The chassis of a tracked carrier needs its left wall, ten a year, for wet work under a 4,000 N load shared by two sides. With x rearward and z up from the ground, a rail 40 mm wide lies on its top at z = 377, from x = -335 to 515, centred 134 mm from the machine's centreline. At 165 mm a track beam is bolted on with M12 at (45, 115), (60, 185), (275, 115), (460, 185) and (545, 185), and roller axles with M12 at x = -100, 150, 400, 550, z = 98; a motor 104 mm square passes at (683, 160) and a 20 mm grommet at (495, 190). Inside the belt's edge at 170 mm, M12 bolts hold a hoop's foot at x = 440 and 495, z = 315 and 352, and engine posts at x = 641 and 685, z = 322, while M8 bolts hold a filter at x = -101 and -75, z = 338. The engine's M10 jack screws stand with their heads on the wall's top edge at x = 596 and 720, z = 345.

The beam wants a face at 165 mm and the rail a support at 134, so one plate is bent twice. Its lower outer face lies at 165 mm and its upper one at 138. The 8 mm upper wall then stands under the middle of the rail, and the hoop's foot and bolt heads have 32 mm before the belt's edge.

I use S355, laser-cut with all its holes and folded at an inside radius of 10 mm. At ten a year that needs no tooling. Only the motor's notch must wait until the plate is folded: its upper edge, at z = 216, is 24 mm from the bend at z = 240, and a die for 8 mm plate, with a V about 63 mm wide, needs some 32 mm on each side. It is cut afterwards, and its edges are broken by hand.

Ahead of x = -150 only the rail needs support, so the plate narrows to a nose that is 65 mm deep at its root. If half the load, 2,000 N, stood on the rail's tip, the root would see 2,000 x 185 / (8 x 65² / 6) = 66 MPa. As the nose tapers, its worst place is 65 mm behind the tip, where it is 34 mm deep: 2,000 x 65 / (8 x 34² / 6) = 84 MPa, under a quarter of the steel's 355 MPa.

The motor's notch is 112 mm high, 4 mm clear above and below, and open to the rear. Three windows save about 0.7 kg. Edges are broken by 0.3 mm for the hands that weld and service it.

The model, in CadQuery:

```python
"""Left side plate."""

import math
import cadquery as cq

CLEAR = {3: 3.4, 4: 4.5, 5: 5.5, 6: 6.6, 8: 9, 10: 11, 12: 13.5}
EDGE_BREAK = 0.3  # large blanks that a hand meets go through the brush deburrer before they are folded; small pieces are tumbled
CARCASS = 20
LUG_H = 18
ROLLER_D = 120
ROLLER_Z = LUG_H + CARCASS + ROLLER_D / 2
ROLLERS = [(x, ROLLER_Z) for x in (-100, 150, 400, 550)]
SPROCKET = (683, 160)
BEAM_IN = 165
BEAM_REAR = 575
BEAM_TAIL = 618
BEAM_BOLTS = [(45, 115), (60, 185), (275, 115), (460, 185)]
LEAD_HOLE, LEAD_HOLE_D = (495, 190), 20  # way for the encoder and contact bar leads
TAIL_BOLT = (545, 185)
PLATE_T, PLATE_R = 8, 10
CHASSIS_FRONT, CHASSIS_REAR, CHASSIS_BOTTOM = -150, 735, 78
UPPER_Y, JOGGLE_Z, JOGGLE_ANGLE = 138, 240, 35
JOGGLE_TOP = JOGGLE_Z + (BEAM_IN - UPPER_Y) / math.tan(math.radians(JOGGLE_ANGLE))
RAIL_H = 25
RAIL_TOP = 402
RAIL_FRONT = -335
PLATE_TOP = RAIL_TOP - RAIL_H
NOSE_ROOT, TAIL_TOP, MOTOR_NOTCH = 312, 345, 112
WINDOWS = [(-58, 38, 326, 362), (81, 180, 314, 362), (231, 327, 314, 362)]
PORTHOLE, PORTHOLE_D = (393, 328), 28
POST_BOLTS = [(641, 322), (685, 322)]
FILTER_BOLTS = [(-101, 338), (-75, 338)]
FOOT_BOLTS = [(x, z) for x in (440, 495) for z in (315, 352)]
REACH = 200  # from the robot's middle to beyond the plate


def outline(workplane, points):
    """A closed wire on the workplane through (u, v) or (u, v, corner radius)."""
    corners, stations = [cq.Vector(p[0], p[1]) for p in points], []
    for i, point in enumerate(points):
        corner = corners[i]
        if len(point) < 3:
            stations.append([corner])
            continue
        back = (corners[i - 1] - corner).normalized()
        on = (corners[(i + 1) % len(points)] - corner).normalized()
        half = back.getAngle(on) / 2
        reach, rise = point[2] / math.tan(half), point[2] / math.sin(half) - point[2]
        stations.append([corner + back * reach, corner + (back + on).normalized() * rise, corner + on * reach])
    start = stations[-1][-1]
    wire = workplane.moveTo(start.x, start.y)
    for station in stations:
        wire = wire.lineTo(station[0].x, station[0].y)
        if len(station) == 3:
            wire = wire.threePointArc(station[1], station[2])
    return wire.close()


def holes(points, d):
    """Cutters for holes through the plate."""
    return cq.Workplane("XZ").pushPoints(points).circle(d / 2).extrude(REACH)


def is_bend_line(edge):
    return edge.BoundingBox().xlen > 800 and JOGGLE_Z - 10 < edge.Center().z < JOGGLE_TOP + 10


# folded sheet
shift = PLATE_T * math.tan(math.radians(JOGGLE_ANGLE) / 2)
plate = outline(cq.Workplane("YZ", origin=(RAIL_FRONT, 0, 0)), [
    (-BEAM_IN, CHASSIS_BOTTOM),
    (-BEAM_IN, JOGGLE_Z, PLATE_R + PLATE_T),
    (-UPPER_Y, JOGGLE_TOP, PLATE_R),
    (-UPPER_Y, PLATE_TOP),
    (-UPPER_Y + PLATE_T, PLATE_TOP),
    (-UPPER_Y + PLATE_T, JOGGLE_TOP - shift, PLATE_R + PLATE_T),
    (-BEAM_IN + PLATE_T, JOGGLE_Z - shift, PLATE_R),
    (-BEAM_IN + PLATE_T, CHASSIS_BOTTOM),
]).extrude(CHASSIS_REAR - RAIL_FRONT)

# side outline
low, high = SPROCKET[1] - MOTOR_NOTCH / 2, SPROCKET[1] + MOTOR_NOTCH / 2
plate = plate.intersect(outline(cq.Workplane("XZ"), [
    (CHASSIS_FRONT, CHASSIS_BOTTOM, 18),
    (CHASSIS_REAR, CHASSIS_BOTTOM, 8),
    (CHASSIS_REAR, low, 8),
    (BEAM_TAIL, low, 15),
    (BEAM_TAIL, high, 15),
    (CHASSIS_REAR, high, 8),
    (CHASSIS_REAR, TAIL_TOP, 8),
    (BEAM_REAR, TAIL_TOP, 8),
    (BEAM_REAR, PLATE_TOP, 8),
    (RAIL_FRONT + 12, PLATE_TOP),
    (RAIL_FRONT + 12, PLATE_TOP - 20, 4),
    (CHASSIS_FRONT, NOSE_ROOT, 8),
]).extrude(REACH))

# openings
for x0, x1, z0, z1 in WINDOWS:
    r = (z1 - z0) / 2 - 2
    plate = plate.cut(outline(cq.Workplane("XZ"), [(x0, z0, r), (x1, z0, r), (x1, z1, r), (x0, z1, r)]).extrude(REACH))
plate = (
    plate.cut(holes([PORTHOLE], PORTHOLE_D))
    .cut(holes([LEAD_HOLE], LEAD_HOLE_D))
    .cut(holes([*ROLLERS, *BEAM_BOLTS, TAIL_BOLT, *FOOT_BOLTS, *POST_BOLTS], CLEAR[12]))
    .cut(holes(FILTER_BOLTS, CLEAR[8]))
)

# chamfers the outline and the openings on both sides, but not the round holes
result = (
    plate.edges("not |Y")
    .filter(lambda e: not e.IsClosed() and not is_bend_line(e))
    .chamfer(EDGE_BREAK)
)
```
